This gear turns a robot's forearm about its own length. Heights run forward from the face of the lock nut behind it.

- Spindle: 45 mm, with a seat for an 8 × 7 × 12 mm parallel key between heights 3 and 15.
- Lock nut: 65 mm outside, pushes forward at height 0.
- In front, at height 16: the inner ring of a 45 × 75 mm bearing, about 54 mm across its face. The nut's force must reach it through this part. The fixed housing floor is also at height 16.
- Driving pinion: module 1, 12 teeth, profile shift +0.4, 54 mm from the spindle's axis, teeth from height −1 to 15. The centres cannot be adjusted.
- Ratio 8:1.
- Torque: 36 N m rated, 79 N m peak, both ways.
- Greased room, 160 mm across.
- Yearly need: 1,500.

A ratio of 8:1 on a 12-tooth pinion gives 96 teeth of module 1, and the shift of −0.4 keeps the centres at 54 mm. The face is 14 mm wide. At peak the teeth carry 79 / 0.048 = 1.65 kN, or 118 MPa before the form factor, so the gear is hobbed from 16MnCr5, case-hardened and flank-ground. As the centres are fixed, wheels are ground in grades of tooth thickness and one is picked to suit.

The toothed disc stops at height 14, and only a 55 mm hub goes on to 16. The hub passes the nut's force to the bearing's inner ring, while the 97 mm disc stays 2 mm off the fixed floor.

The bore is ground to 45 mm with a through keyway, 3.3 mm deep. The key is the weak spot: its straight flank is only 4 mm long and bears about 290 MPa at peak, less whatever the nut's clamping carries.

The part in CadQuery (millimetres):

```python
"""Roll gear. z runs forward along the spindle; the lock nut's face, height 0 in the brief, is z = 231."""

import math
import cadquery as cq


def polar(radius, angle, centre=(0, 0)):
    return centre[0] + radius * math.cos(math.radians(angle)), centre[1] + radius * math.sin(math.radians(angle))


LEAD = 0.5
BACKLASH = 0.01
KEY_DEPTHS = {2: (1.2, 1), 3: (1.8, 1.4), 4: (2.5, 1.8), 6: (3.5, 2.8), 8: (4, 3.3)}  # DIN 6885, by the key's width: in the shaft, in the hub
ROLL_WHEEL = (1, 96, -0.4)  # module, teeth, shift
GEAR_FLOOR = 247
ROLL_GEAR = (231, 245)
REAR_BEARING = (45, 75, 16)


def flank(module, count, shift, dedendum=1.25, backlash=BACKLASH):
    """An involute flank from root to tip: (radius, angle from the middle of the tooth)."""
    pressure, pitch = math.radians(20), module * count / 2
    base, root, tip = pitch * math.cos(pressure), pitch + module * (shift - dedendum), pitch + module * (shift + 1)
    involute = lambda a: math.tan(a) - a
    half = (math.pi / 2 + 2 * shift * math.tan(pressure) - backlash / module) / count + involute(pressure)
    return [(r, math.degrees(half - involute(math.acos(min(base / r, 1))))) for r in (root + (tip - root) * k / 5 for k in range(6))]


def spur_teeth(gear, start, end):
    """A toothed disc of (module, teeth, shift); a tooth stands on +x."""
    side, count = flank(*gear), gear[1]
    outline = cq.Workplane("XY", origin=(0, 0, start)).moveTo(*polar(side[0][0], -side[0][1]))
    for k in range(count):
        rising, falling, following = (
            [polar(r, 360 * tooth / count + hand * angle) for r, angle in side]
            for hand, tooth in ((-1, k), (1, k), (-1, k + 1))
        )
        outline = (
            outline.spline(rising[1:], includeCurrent=True)
            .lineTo(*falling[-1])
            .spline(falling[-2::-1], includeCurrent=True)
            .lineTo(*following[0])
        )
    return outline.close().extrude(end - start)


def keyway_top(seat, key):
    return seat / 2 + KEY_DEPTHS[key[0]][1]


def wheel(gear, teeth, hub, ends, seat, key):
    """A spur wheel with its hub."""
    base, length = cq.Workplane("XY", origin=(0, 0, ends[0])), ends[1] - ends[0]
    keyway = base.box(keyway_top(seat, key), key[0], length, centered=(False, True, False))
    return (
        spur_teeth(gear, *teeth)
        .union(base.circle(hub / 2).extrude(length))
        .cut(base.circle(seat / 2).extrude(length))
        .edges("%CIRCLE")
        .edges(cq.selectors.RadiusNthSelector(0))
        .chamfer(LEAD)
        .cut(keyway)
    )


ROLL_KEY = (8, 7, 12)

result = wheel(ROLL_WHEEL, ROLL_GEAR, 55, (ROLL_GEAR[0], GEAR_FLOOR), REAR_BEARING[0], ROLL_KEY)
```
